Each power module has three of these, so 120,000 a year, and each takes 250 A rms from a soldered circuit up to an M6 screw, or 354 A in the one that two thyristors share. With the screw's axis as y 0 and the heat sink as z 0, the lug rests at z 29.5 and a loose nut presses from below at z 28; the circuit's track tops out at z 4.33 and ends at y -12.8, and live parts begin at y -5.7. The cover is lowered over it through a slot 14.8 x 2.2 mm at y -13.5, before the nut goes in. Soft gel fills the case to z 12.5, and a hard fill from 13.5 to 19 must take the screw's 5 N·m and a 40 N upward pull off the solder.

The slot and the nut decide the sequence: the head stands upright while the cover goes on, and is folded over the nut afterwards. Copper 1.5 mm thick can be folded so, at an inside radius of 1.2 mm. The neck is 12 mm wide, which gives 18 mm² and 14 A/mm², or 20 A/mm² in the shared one.

A 40 N pull bends the neck with 40 x 13.5 = 540 N·mm, or 120 MPa, which half-hard copper bears. Shoulders 14.1 mm wide and 2.5 mm high, centred at z 16, key the leg in the hard fill.

Below them an S-bend lies in the gel and flexes with heat, so the soldered foot, 12 x 3.9 mm, is spared. The eye is oblong, 7.6 x 6.6 mm, because a fold scatters lengthways. The blank comes from a progressive die and is nickel-plated before folding.

CAD program (FreeCAD, mm):

```python
"""Terminal."""

import math

import FreeCAD as App
import Part
from FreeCAD import Vector

PLAY = 0.1
SEAT_Z = 28
BASE_T = 3
SOLDER = 0.1  # each layer
CERAMIC_W = 28
CERAMIC_T = 0.63
FOIL_T = 0.3
MARGIN = 1.2
COPPER_Y = CERAMIC_W / 2 - MARGIN
FOIL_Z = BASE_T + SOLDER
CERAMIC_Z = FOIL_Z + FOIL_T
TRACK_Z = CERAMIC_Z + CERAMIC_T
COPPER_Z = TRACK_Z + FOIL_T
TOE_Z = COPPER_Z + SOLDER  # underside of all that is soldered to a track
TERMINAL_T, TERMINAL_R, HEAD_W, HEAD_R, NECK_W = 1.5, 1.2, 14.1, 0.8, 12
LEG_Y, TIP_Y = -13.5, 12
FOLD_R = TERMINAL_R + TERMINAL_T / 2
SHOULDER_Y = LEG_Y + FOLD_R + PLAY
EYE_D, EYE_L = 6.6, 7.6  # oblong, for the scatter of the fold
KNEE_Y, KNEE_Z = -6.95, 10.75  # S-bend that spares the solder
ANCHOR_Z, ANCHOR_H = 16, 2.5  # shoulders on the leg, as wide as the head, that key it in the epoxy
FOOT_Z, HEAD_Z = TOE_Z + TERMINAL_T / 2, SEAT_Z + TERMINAL_T / 2
TERMINAL_LEG = [(LEG_Y, KNEE_Z), (KNEE_Y, KNEE_Z), (KNEE_Y, FOOT_Z), (-COPPER_Y, FOOT_Z)]
UPRIGHT_Z = HEAD_Z + SHOULDER_Y - LEG_Y + FOLD_R * (math.pi / 2 - 2)  # the head's shoulders before it is folded


def strip(line, thickness, radius, width):
    """A bent strip, centred across x, along a middle line of (y, z) corners."""
    points = [Vector(-width / 2, y, z) for y, z in line]
    across = Vector(1, 0, 0)
    bend_r = radius + thickness / 2
    sides, starts, ends = [], [], []
    for offset in (-thickness / 2, thickness / 2):
        side = []
        start = points[0] + (points[1] - points[0]).normalize().cross(across) * offset
        starts.append(start)
        for before, corner, after in zip(points, points[1:], points[2:]):
            u = (corner - before).normalize()
            v = (after - corner).normalize()
            centre = corner + (v - u) * bend_r  # all bends are square
            a = corner - u * bend_r + u.cross(across) * offset
            b = corner + v * bend_r + v.cross(across) * offset
            middle = centre + (u - v).normalize() * (a - centre).Length
            side.append(Part.LineSegment(start, a).toShape())
            side.append(Part.Arc(a, middle, b).toShape())
            start = b
        end = points[-1] + (points[-1] - points[-2]).normalize().cross(across) * offset
        side.append(Part.LineSegment(start, end).toShape())
        ends.append(end)
        sides.append(side)
    tip = Part.LineSegment(ends[0], ends[1]).toShape()
    root = Part.LineSegment(starts[1], starts[0]).toShape()
    profile = Part.Face(Part.Wire(sides[0] + [tip] + sides[1][::-1] + [root]))
    return profile.extrude(Vector(width, 0, 0))


def rounded_plate(width, length, thickness, radius):
    """A plate with rounded corners, centred across x, from y = 0 and z = 0 up."""
    plate = Part.makeBox(width, length, thickness, Vector(-width / 2, 0, 0))
    return plate.makeFillet(radius, [e for e in plate.Edges if e.BoundBox.ZLength > thickness / 2])


def make_eye():
    """The oblong hole of the head, long along y."""
    r, y = EYE_D / 2, (EYE_L - EYE_D) / 2
    outline = Part.Wire([
        Part.Arc(Vector(r, y, 0), Vector(0, y + r, 0), Vector(-r, y, 0)).toShape(),
        Part.LineSegment(Vector(-r, y, 0), Vector(-r, -y, 0)).toShape(),
        Part.Arc(Vector(-r, -y, 0), Vector(0, -y - r, 0), Vector(r, -y, 0)).toShape(),
        Part.LineSegment(Vector(r, -y, 0), Vector(r, y, 0)).toShape(),
    ])
    return Part.Face(outline).extrude(Vector(0, 0, TERMINAL_T))


def make_terminal(folded=True):
    """It is made with its head upright, and folded over the nut once the cover is on."""
    upright = App.Rotation(Vector(1, 0, 0), 90)
    front_y = LEG_Y + TERMINAL_T / 2
    if folded:
        face = App.Placement(Vector(0, 0, SEAT_Z), App.Rotation())
        line = [(SHOULDER_Y, HEAD_Z), (LEG_Y, HEAD_Z)]
    else:
        face = App.Placement(Vector(0, front_y, UPRIGHT_Z - SHOULDER_Y), upright)
        line = [(LEG_Y, UPRIGHT_Z)]
    neck = strip(line + TERMINAL_LEG, TERMINAL_T, TERMINAL_R, NECK_W)

    head = rounded_plate(HEAD_W, TIP_Y - SHOULDER_Y, TERMINAL_T, HEAD_R)
    head = head.translated(Vector(0, SHOULDER_Y, 0)).cut(make_eye())
    head = head.transformed(face.toMatrix())

    anchor = rounded_plate(HEAD_W, ANCHOR_H, TERMINAL_T, HEAD_R)
    anchor_place = App.Placement(Vector(0, front_y, ANCHOR_Z - ANCHOR_H / 2), upright)
    anchor = anchor.transformed(anchor_place.toMatrix())

    return neck.fuse(head).fuse(anchor).removeSplitter()


result = make_terminal()
Part.show(result)
```
